Link wanted between an air cylinder and the sliding jaw of a carton gripper, 400 a year.

Count from the jaw's inner face. The jaw is a 12 mm aluminium plate with a 12 mm hole for an M10 screw from outside. The cylinder's piston rod, 20 mm across, lies on the same axis. With the jaw open it ends 163 mm away, with an M12 thread 20 mm deep in its end.

The link pulls with 2,820 N to grip and pushes with about 3,000 N to open, several times a minute. The jaw runs on its own rails, so there is no weight to carry, but the link has to stand square on the plate. It hangs bare over the cartons: no rust, no flaking coat.

The forces are small; what matters is a square seat, a sound thread and a surface that stays clean. Stainless 303 cuts freely on the lathe and needs no coating over the cartons, so the link is turned from it and left bare.

At the jaw it has a foot 40 mm across and 70 mm long. The wide face stands square on the plate and spreads the opening push. An M10 thread 22 mm deep takes the screw from outside.

The rest is slimmer, 22 mm and then 16 mm. The 16 mm shoulder at 163 mm tightens against the piston rod's end, so the load doesn't work on the thread. The M12 stud is 17 mm long and stays clear of the bottom of the 20 mm hole.

A link that is round all along would give a spanner no hold to tighten that shoulder. So the 22 mm part has two flats, 19 mm across and 12 mm long.

A 4 mm relief of 9.5 mm diameter lets the shoulder seat fully. It is the weakest place. The pull alone gives 2,820 / 71 mm² = 40 MPa, but the tightening counts for more: 15 N m on the M12 draws about 15,000 / (0.2 × 12) = 6,250 N. Even with the whole pull on top that is 9,070 / 71 = 128 MPa, or about 150 MPa with the twist. Soft 303 yields at 190 MPa or more, so it holds, and the pull can't open the shoulder.

The model, in CadQuery:

```python
"""Push rod, along z from the jaw's inner face toward the cylinder."""

import cadquery as cq

PITCH = {10: 1.5}
MOVING_JAW_X = -184
FIXED_JAW_X = 193
CYLINDER_L = 129
STROKE = 75
ROD_TIP_X = FIXED_JAW_X - CYLINDER_L - 10 - STROKE
PUSH_L = ROD_TIP_X - MOVING_JAW_X
PUSH_RELIEF = (9.5, PUSH_L, PUSH_L + 4)
PUSH_FLATS = (19, PUSH_L - 40, PUSH_L - 28)  # across, from, to; for the spanner that tightens the shoulder

# Head, shank, shoulder and threaded end
part = (
    cq.Workplane("XY")
    .circle(40 / 2).extrude(70)
    .faces("<Z").edges().chamfer(1)
    .faces(">Z").edges().chamfer(4)
    .faces(">Z").workplane().circle(22 / 2).extrude(PUSH_L - 18 - 70)
    .faces(">Z").edges().chamfer(2)
    .faces(">Z").workplane().circle(16 / 2).extrude(18)
    .faces(">Z").workplane().circle(12 / 2).extrude(17)
    .faces(">Z").edges().chamfer(1)
)

# Blind tapped hole, with the tapping drill's runout
part = part.faces("<Z").workplane(origin=(0, 0, 0)).hole(10, 22)
part = part.faces("<Z").workplane(origin=(0, 0, 0)).hole(10 - PITCH[10], 22 + 2 * PITCH[10])

# Thread relief
d, start, end = PUSH_RELIEF
part = part.cut(
    cq.Workplane("XY", origin=(0, 0, start)).circle(d / 2 + 3).circle(d / 2).extrude(end - start)
)

# Spanner flats
across, start, end = PUSH_FLATS
part = part.cut(
    cq.Workplane("XY", origin=(0, 0, (start + end) / 2))
    .pushPoints([(side * (across / 2 + 5), 0) for side in (-1, 1)])
    .box(10, 30, end - start)
)

result = part
```
